Where a quadcopter's leg meets its skid, this joint holds two 21.9 mm carbon tubes at right angles: the skid passes through, and the strut ends above it, leaning 22° from upright. Taking the crossing of their axes as origin, the floor is 22.5 mm below, the skid has a 3.2 mm cross hole at the origin and the strut one 12 mm from its end, both square to the two tubes, and foam sleeves on the skid start 60 mm to either side. A level landing puts 294 N on the skid, shared by its two sleeves; an end, 255 mm away, may touch first and twist the joint, and nothing may rattle; 400 are needed a year.

Rattle rules out a plain screwed joint, so both tubes are bonded with epoxy in 22 mm bores, on a line of 0.05 mm. The screws clock them while it cures, and back it up.

The strut's seat is 27 mm deep. At 5 MPa of shear its bond holds about 100 N m of twist. All 294 N on the skid's end would twist it with 294 N x 0.255 m x sin 22° = 28 N m; the bending that comes with that I do not rate.

I turn the body from 6061 bar in steps of 30, 27 and 25 mm, thickest round the skid, and then bore it across. The strut stops on a 1 mm wide ledge, at least 2 mm thick above the skid's bore. The rounded foot reaches 16.5 mm below the origin when it leans, which leaves 6 mm to the floor. Flat 9 mm seats give each screw head and nut a square face and room for a driver.

CAD program (CadQuery, mm):

```python
"""Skid tee. The strut stands in it along Z, and the skid passes through along X; both are bonded, and clocked by a screw."""

import cadquery as cq

M3_CLOSE = 3.2                       # ISO 273 fine, where a screw pins a tube
LEAD_IN = 0.5                        # chamfer of every seat that takes a tube, except the skid's
LEG_BORE = 22                        # H7, for the strut and for the skid
SHOULDER_BORE = 20
TEE_BOTTOM, TEE_BOTTOM_R = -13, 4
TEE_STEPS = [(30, 14), (27, 33), (25, 40)]       # diameter, top; each ends in a 45 degree shoulder
TEE_SHOULDER = 13
TEE_SCREW_ZS = (0, 25)
SPOT_D, TEE_SPOT_DEPTHS = 9, (0.7, 1)            # room for a nut driver
TEE_SEATS = [d / 2 - depth for (d, _), depth in zip(TEE_STEPS, TEE_SPOT_DEPTHS)]


def tee_outline():
    """Half the tee's outside as (radius, height), from its foot to its mouth."""
    points = [(TEE_STEPS[0][0] / 2, TEE_BOTTOM)]
    above = [d for d, _ in TEE_STEPS[1:]] + [TEE_STEPS[-1][0] - 2 * LEAD_IN]
    for (d, top), inner in zip(TEE_STEPS, above):
        points += [(d / 2, top - (d - inner) / 2), (inner / 2, top)]
    return points


top = TEE_STEPS[-1][1]
tee = (
    cq.Workplane("XZ")
    .polyline([(0, TEE_BOTTOM), *tee_outline(), (LEG_BORE / 2 + LEAD_IN, top), (LEG_BORE / 2, top - LEAD_IN),
               (LEG_BORE / 2, TEE_SHOULDER), (SHOULDER_BORE / 2, TEE_SHOULDER), (SHOULDER_BORE / 2, 0), (0, 0)])
    .close()
    .revolve(360, (0, 0), (0, 1))
    .faces("<Z").edges().fillet(TEE_BOTTOM_R)
)
tee = tee.cut(cq.Workplane("YZ").circle(LEG_BORE / 2).extrude(TEE_STEPS[0][0], both=True))

for z, seat in zip(TEE_SCREW_ZS, TEE_SEATS):
    across = cq.Workplane("XZ", origin=(0, 0, z))
    tee = tee.cut(across.circle(M3_CLOSE / 2).extrude(TEE_STEPS[0][0], both=True))
    for side in (1, -1):  # seats of head and nut
        spot = (
            cq.Workplane("XZ", origin=(0, -side * seat, z))
            .circle(SPOT_D / 2)
            .extrude(side * 2 * max(TEE_SPOT_DEPTHS))
        )
        tee = tee.cut(spot)

result = tee
```
